In a pallet frame fixture, each half of a wooden rail lies on one of these, is clamped against a stop, and is stapled from above.

- Datum: station's middle x = 0, stop face y = 0.
- Rests on two 40 mm posts at x = 380 and 830; M8 screws at y = -11.
- Rail: 35 mm wide, from y = 0.
- Stop bar: y -22 to 0, with an M8 screw at x = 715, y = -11.
- Clamp cylinder on x = 650, nose at y = 73, body 80 mm long. Feet 52 mm wide; two M5 on a diagonal, 20 mm either side of its axis, 12 and 68 mm behind the nose. It pushes with 265 N.
- Some rows carry an ejector below: 16 mm rod at (690, 17.5), M5 screws at (673, 0.5) and (707, 34.5).
- Stapling presses with 480 N, at worst at x = 529.
- Must serve left and right halves.
- 96 a year.

Stop, rail and clamp all sit on one plate, so the 265 N of clamping closes inside it and does not rack the posts.

Stapling sets the thickness. Between posts 450 mm apart, 480 N at x = 529 gives 48 N·m. On a body 66 mm wide and 8 mm thick that is 68 MPa, with about 1.2 mm of sag.

The outline is laser-cut from S235: a 490 mm body with a tongue that narrows from 130 to 56 mm, just wider than the clamp's feet, and ends at y = 155. Every hole goes straight through, and the clamp has all four M5 positions, so the plate can be turned over for the other hand. Each plate also has the ejector's 18 mm hole and threads, which keeps it to one part. The outline's edges are broken 0.3 mm on both faces, then zinc plated.

The model, in CadQuery:

```python
"""Row plate.  Either side may be up, and any row may take the ejectors."""

import cadquery as cq

CLEAR = {4: 4.5, 5: 5.5, 6: 6.6, 8: 9, 10: 11, 12: 13.5, 16: 17.5, 20: 22}
EDGE_BREAK = 0.3
UPRIGHT_X = (380, 830)
UPRIGHT = 40
ROW_T = 8
BAR = 22
BAR_SCREW_X = 715
ROW_W, ROW_TAB, CLAMP_X = 55, (155, 56, 130), 650
RAIL_WOOD = (35, 25)
CLAMP_NOSE = 73
CLAMP_FEET = [(-20, 12), (20, 68)]
EJECTOR_X = 690
EJECTOR_HOLES = 34
EJECTOR_ROD = 16


def span(width, middle=0.0):
    return middle - width / 2, middle + width / 2


def corners(a, b):
    return [(u, v) for u in span(a) for v in span(b)]


ROW_X = (UPRIGHT_X[0] - UPRIGHT / 2, UPRIGHT_X[1] + UPRIGHT / 2)
EJECTOR_AT = (EJECTOR_X, RAIL_WOOD[0] / 2)
EJECTOR_SCREWS = [(EJECTOR_AT[0] + x, EJECTOR_AT[1] + y) for x, y in corners(EJECTOR_HOLES, EJECTOR_HOLES)[::3]]

length, tip, root = ROW_TAB
outline = [
    (ROW_X[0], -BAR),
    (ROW_X[1], -BAR),
    (ROW_X[1], ROW_W - BAR / 2),
    (CLAMP_X + root / 2, ROW_W - BAR / 2),
    (CLAMP_X + tip / 2, CLAMP_NOSE + 5),
    (CLAMP_X + tip / 2, length),
    (CLAMP_X - tip / 2, length),
    (CLAMP_X - tip / 2, CLAMP_NOSE + 5),
    (CLAMP_X - root / 2, ROW_W - BAR / 2),
    (ROW_X[0], ROW_W - BAR / 2),
]
clamp_screws = [(CLAMP_X + x, CLAMP_NOSE + y) for x, y in CLAMP_FEET + [(-u, v) for u, v in CLAMP_FEET]]

result = (
    cq.Workplane("XY")
    .polyline(outline)
    .close()
    .extrude(ROW_T / 2, both=True)
    .faces("|Z")
    .edges()
    .chamfer(EDGE_BREAK)
    .faces(">Z")
    .workplane(origin=(0, 0, 0))
    .pushPoints([(x, -BAR / 2) for x in UPRIGHT_X])
    .hole(CLEAR[8])
    .pushPoints([(BAR_SCREW_X, -BAR / 2)])
    .hole(8)
    .pushPoints(clamp_screws + EJECTOR_SCREWS)
    .hole(5)
    .pushPoints([EJECTOR_AT])
    .hole(EJECTOR_ROD + 2)
)
```
